A tapered steel bracket, welded from two side cheeks 124 mm apart, carries a robot's long beam, and this web closes its underside from the nose to the foot. With x from the bracket's datum and z from the foot's underside, the top plate's lower face is at z = 220 mm, the foot's upper face at z = 20 mm from x = -155 mm inward, and the cheeks' lower edges run from (-800, 182) to (-155, 82). Two M16 × 40 bolts with 30 mm washers go into the foot at x = -132 mm and must stay reachable from the nose side; the web carries about 12 kN of compression along its slope, and 400 are needed yearly.

One web can do three jobs: close the nose, carry the compression and stand on the foot. I cut it from 6 mm mild steel, 124 mm wide to fit between the cheeks, and bend it twice into a flat Z with 8 mm inner radii. One bent sheet saves two cross welds.

The stress is 12,000 / (124 × 6) = 16 MPa. The welds along both edges keep so narrow a sheet from buckling.

The slope runs about 6 mm inside the cheeks' lower edges, which leaves a corner for a fillet weld. At the foot the web turns down at x = -105 mm. That leaves the bolts outside the closed box, with 12 mm between washer and web, and enough height under the slope to drop the bolts in.

The part in build123d (millimetres):

```python
"""Base belly."""

from build123d import *

X, Y, Z = Vector(1, 0, 0), Vector(0, 1, 0), Vector(0, 0, 1)
PLATEN = Vector(1760, 0, 410)  # top of the fixed platen, over the mould's centre
RISER = PLATEN + X * 35  # under the middle of the riser
BEAM = Vector(0, 0, 860)  # underside of the traverse beam, at its free end
RISER_PLATE = 25
SOLE_T = 30
CORE_H = 75
SPACER_H = 40
SPACER_Z = SOLE_T + CORE_H + RISER_PLATE
FOOT_Z = SPACER_Z + 2 * RISER_PLATE + SPACER_H
BASE = RISER + Z * FOOT_Z
BASE_H, BASE_W, BASE_SIDE, BASE_WEB, BASE_TOP = BEAM.Z - BASE.Z, 140, 8, 6, 10
FOOT_T = 20
NOSE_X = -800
BELLY_LINE = [(NOSE_X + 6, BASE_H - BASE_TOP), (NOSE_X + 6, 187), (-105, 81), (-105, FOOT_T)]


def about(middle, size):
    return (middle - size / 2, middle + size / 2)


def outline(plane, corners):
    """A sketch through corners (u, v) or (u, v, radius)."""
    with BuildSketch() as sketch:
        Polygon(*[corner[:2] for corner in corners], align=None)
        for corner in corners:
            if len(corner) > 2:
                fillet(sketch.vertices().sort_by_distance((*corner[:2], 0))[0], corner[2])
    return plane * sketch.sketch


def bent(points, thickness, radius):
    """The corners of a bent sheet: one face runs through the points, the metal lies to its left."""
    points = [Vector(p) for p in points]
    ways = [(b - a).normalized() for a, b in zip(points, points[1:])]
    near, far = [], []
    for point, a, b in zip(points, ways[:1] + ways, ways + ways[-1:]):
        other, turn = point + Z.cross(a + b) * (thickness / (1 + a.dot(b))), a.cross(b).Z
        radii = [(), ()] if abs(turn) < 1e-6 else [(radius + thickness,), (radius,)][::1 if turn > 0 else -1]
        near.append((point.X, point.Y, *radii[0]))
        far.append((other.X, other.Y, *radii[1]))
    return near + far[::-1]


def prism(axis, span, corners, mode=Mode.ADD):
    """An outline across the axis, extruded between two values on it."""
    plane = Plane.YZ if axis is X else Plane.XZ if axis is Y else Plane.XY
    extrude(Pos(axis * span[0]) * outline(plane, corners), amount=span[1] - span[0], dir=axis, mode=mode)


with BuildPart() as belly:
    prism(Y, about(0, BASE_W - 2 * BASE_SIDE), bent(BELLY_LINE, BASE_WEB, 8))

result = belly.part
```
